Design the housing in which a sprung hatch latch slides. It sits in the soft foam lid of a small aircraft, outdoors in the sun, and 5,000 are needed a year.

Lengths run aft from the front end of its seat, heights up from the seat's floor.

- The seat in the foam is 12.1 mm wide and 46.1 long at its floor. The foam's top is curved, so the seat is 6.7 deep at its front end, 7.0 at most and 6.2 at its rear end. Its walls open upward by 1 degree.
- The slider is 9.0 mm wide at its foot, 9.2 at its lid, and reaches from 5.5 to 44.5 at rest. The top of its lid is at 7.2.
- A post 4 mm wide and 10 long joins slider and hook through the housing's floor. At rest it stands from 19 to 29; it moves 4 mm forward and must be stopped at both ends.
- Slider and hook leave 1.5 mm between them for that floor.
- A spring 4 mm across, about 18 mm long at rest, pushes the slider aft at 19 with 2 to 4 N. It must not buckle.

Foam can't serve as a slideway, so a thin tray lines the seat. It is injection moulded in ASA, which stands sunlight, and is glued in. The outside follows the seat's 1 degree walls, which also lets it leave the mould; the parting is at the rim. The rim is level with the slider's lid, 7.2 mm up, and so stands 0.2 to 1 mm proud of the foam.

Walls and floor are 1.2 mm. That leaves 9.6 mm inside for the slider, and 0.3 mm of total play in the 1.5 mm between slider and hook. The slot in the floor is 4.4 mm wide and 14 mm long. With a 10 mm post its ends give exactly 4 mm of travel, so no separate stop is needed.

The front wall is the spring's seat. Two ribs, 4.6 mm apart at their feet and 2.8 mm high, keep the spring straight. They reach above its middle, and end short of the slider's foot when the latch is open. Upright sides could stick in the mould, so they lean in by 1 degree a side, which narrows each rib from 1.2 mm at its foot to 1.1 at its top.

CAD program (FreeCAD, mm):

```python
"""Latch guide. Y runs aft and Z up; the housing's front end lies at y = 31, and its underside, on the seat's floor, at z = 30."""

import math
import FreeCAD as App
import Part
from FreeCAD import Vector

DRAFT = 1
FIT = 0.1
LATCH_TOP, LATCH_Y, LATCH_W, LATCH_DEEP, LATCH_WALL, LATCH_TRAVEL = 37.2, (31, 77), 12, 7.2, 1.2, 4
LATCH_POST_Y = 55
LATCH_POST_L = 10
LATCH_POST_W = 4
SPRING_D = 4
SIDES = (1, -1)


def tan(degrees):
    return math.tan(math.radians(degrees))


def oblong(x0, x1, y0, y1, z):
    return Part.makePolygon([Vector(x0, y0, z), Vector(x1, y0, z), Vector(x1, y1, z), Vector(x0, y1, z), Vector(x0, y0, z)])


def pocket(outline, floor, mouth, draft=DRAFT):
    """The outline, true at its floor, widening toward its mouth."""
    x0, x1, y0, y1 = outline
    by = (mouth - floor) * tan(draft)
    return Part.makeLoft([oblong(x0, x1, y0, y1, floor), oblong(x0 - by, x1 + by, y0 - by, y1 + by, mouth)], True, True)


LATCH_FLOOR = LATCH_TOP - LATCH_DEEP
SPRING_Y = (LATCH_Y[0] + LATCH_WALL, LATCH_POST_Y - LATCH_POST_L / 2)


def latch_outline(gap=0):
    return -LATCH_W / 2 - gap, LATCH_W / 2 + gap, LATCH_Y[0] - gap, LATCH_Y[1] + gap


floor = LATCH_FLOOR + LATCH_WALL
guide = pocket(latch_outline(), LATCH_FLOOR, LATCH_TOP)
guide = guide.cut(pocket(latch_outline(-LATCH_WALL), floor, LATCH_TOP + 1))

# Slot for the hook, whose ends stop it, and two ribs that guide the spring and narrow upward, to leave the mould
slot_w, slot_l = LATCH_POST_W + 4 * FIT, LATCH_POST_L + LATCH_TRAVEL
slot_y = LATCH_POST_Y - LATCH_TRAVEL / 2
guide = guide.cut(Part.makeBox(slot_w, slot_l, LATCH_WALL, Vector(-slot_w / 2, slot_y - slot_l / 2, LATCH_FLOOR)))
ribs = []
for side in SIDES:
    x, y = side * (SPRING_D / 2 + 0.9), SPRING_Y[0] - 0.3
    ribs.append(pocket((x - LATCH_WALL / 2, x + LATCH_WALL / 2, y, y + 12.5), floor, floor + 2.8, -DRAFT))
guide = guide.multiFuse(ribs).removeSplitter()

result = guide
Part.show(result)
```
